Background: a four-stage toy gearbox saves a pin by letting this gear turn loose on the output shaft. It links the first spur pair to the second.

Requirements, with heights from the case seam, in mm:
- Shaft: acetal, 5.60 diameter at -1.3, growing evenly to 5.74 at +5.2. It turns the same way at a fifth of this gear's speed.
- Driving pinion: acetal, 10 teeth, module 0.6, 25°, shift +0.15, from -3.2 to +1.7, 12 away. Ratio 3 to 1.
- Driven wheel: acetal, 25 teeth, same module and angle, shift -0.15, from 3.6 to 4.9, on that same axis 12 away. Ratio 5 to 3.
- Below, a case support of radius 3 to 4.2 ends at -1.4. Above, the output gear starts at 5.4.
- Face teeth of another gear pass below at -2.
- Stall torque 15.6 mN m; 1,000 rpm free; greased.
- Yearly need: 40,000.

Its shaft and both mating gears are acetal, so I mould this one in nylon; unlike plastics wear each other less.

The ratios and the 12 mm centre distance give 30 teeth for the wheel and 15 for the small gear. The wheel is 2.5 mm wide, from -1.3 to 1.2, and stays 0.7 mm above the passing face teeth. The small gear fills the height from there to 5.2, though its mate is only 1.3 mm wide. That length makes the bore 6.5 mm long, which keeps the gear upright.

The bore follows the shaft's taper with 0.12 mm of play. Under the small gear's roots about 0.8 mm of wall remains. At stall its teeth carry 15.6 / 4.5 = 3.5 N over 1.3 mm of contact, about 14 MPa with a form factor of 0.33.

A ring recess, 0.9 mm deep, in the wheel's underside takes the three gates. It starts at radius 4.6, outside the case support.

The model, in build123d:

```python
"""Second gear."""

from math import acos, cos, pi, radians, sin, tan
from build123d import *

DRAFT = 0.6  # degrees, on moulded walls
LEAD_IN = 0.3
CASE_W = 18.8
MODULE, PRESSURE_ANGLE, BACKLASH = 0.6, radians(25), 0.06
ADDENDUM, WHEEL_ADDENDUM, TIP_CLEARANCE = 1, 1.15, 0.25  # in modules; the wheels' long teeth stay in mesh when the bores' play is taken up
LARGE_TEETH = 30
SHIFT = 0.15
SECOND_TEETH = 15
BORE_PLAY = 0.12  # on the diameter, in each greased bore; the bores follow the draft of their journals
STACK_PLAY = 0.2  # between this gear and the output gear
SECOND_Z = (-1.3, 1.2, 5.2)  # wheel from, wheel to, pinion end
OUTPUT_Z = (SECOND_Z[2] + STACK_PLAY, 7.9)
WEB_RECESS = (4.6, 6.6, 0.9)  # inner radius, outer radius, depth
SHAFT_D = 5.4
SHAFT_OUT = 9
WHEEL_FLAT_L, DISC_FLAT_L = 7.5, 4  # the flats at the shaft's lower and upper ends
SHAFT_END = CASE_W / 2 + SHAFT_OUT
WHEEL_SHOULDER, DISC_SHOULDER = WHEEL_FLAT_L - SHAFT_END, SHAFT_END - DISC_FLAT_L


def lean(height):
    """What a drafted wall leans in over its height."""
    return height * tan(radians(DRAFT))


def polar(radius, angle):
    return radius * cos(angle), radius * sin(angle)


def journal_d(z):
    """The output shaft's diameter at z: it grows by the draft from each shoulder toward the gear."""
    return SHAFT_D + 2 * lean(z - WHEEL_SHOULDER if z < OUTPUT_Z[0] else DISC_SHOULDER - z)


def journal_bore(mouth, end):
    """A running bore for the output shaft between two heights, with a lead-in at its mouth."""
    throat = mouth + (LEAD_IN if end > mouth else -LEAD_IN) / 2
    radius = lambda z: (journal_d(z) + BORE_PLAY) / 2
    with BuildPart() as bore:
        with BuildSketch(Plane.XZ):
            Polygon((0, mouth), (radius(mouth) + LEAD_IN / 2, mouth), (radius(throat), throat), (radius(end), end), (0, end), align=None)
        revolve(axis=Axis.Z)
    return bore.part


def involute(angle):
    return tan(angle) - angle


def half_tooth(teeth, shift, radius, module=MODULE):
    """Half the angle that a tooth takes up at that radius."""
    base = module * teeth / 2 * cos(PRESSURE_ANGLE)
    thickness = module * (pi / 2 + 2 * shift * tan(PRESSURE_ANGLE)) - BACKLASH / 2
    return thickness / (module * teeth) + involute(PRESSURE_ANGLE) - involute(acos(min(base / radius, 1)))


def spur_outline(z, teeth, shift=0, phase=0, module=MODULE):
    """Involute teeth with round roots at height z; a tooth lies on +x, or with phase 0.5 a gap. Wheels are shifted in, their pinions out."""
    pitch = module * teeth / 2
    own, mate = (WHEEL_ADDENDUM if shift < 0 else ADDENDUM), (WHEEL_ADDENDUM if shift > 0 else ADDENDUM)
    low, tip = pitch + module * (shift - mate), pitch + module * (shift + own)
    foot = max(low, pitch * cos(PRESSURE_ANGLE))
    flank = [(r, half_tooth(teeth, shift, r, module)) for r in (foot, (foot + tip) / 2, tip)]
    step = 2 * pi / teeth
    rise = [polar(r, phase * step - half) for r, half in flank]
    fall = [polar(r, phase * step + half) for r, half in reversed(flank)]
    gap = [polar(r, phase * step + angle) for r, angle in ((low, flank[0][1]), (low - module * TIP_CLEARANCE, step / 2), (low, step - flank[0][1]))]
    with BuildLine() as tooth:
        ThreePointArc(*rise)
        Line(rise[-1], fall[0])
        ThreePointArc(*fall)
        ThreePointArc(*gap)
        if low < foot:
            Line(fall[-1], gap[0])
            Line(gap[-1], polar(foot, (phase + 1) * step - flank[0][1]))
    with BuildSketch(Plane.XY.offset(z)) as outline:
        make_face([edge.rotate(Axis.Z, k * 360 / teeth) for k in range(teeth) for edge in tooth.edges()])
    return outline.sketch


bottom, middle, top = SECOND_Z
with BuildPart() as gear:
    extrude(spur_outline(bottom, LARGE_TEETH, -SHIFT), middle - bottom, dir=(0, 0, 1))
    extrude(spur_outline(middle, SECOND_TEETH, SHIFT), top - middle, dir=(0, 0, 1))
    with BuildSketch(Plane.XY.offset(bottom)):  # the gate pips lie in this recess, outside the case support
        Circle(WEB_RECESS[1])
        Circle(WEB_RECESS[0], mode=Mode.SUBTRACT)
    extrude(amount=WEB_RECESS[2], mode=Mode.SUBTRACT)
    add(journal_bore(top, bottom), mode=Mode.SUBTRACT)

result = gear.part
```
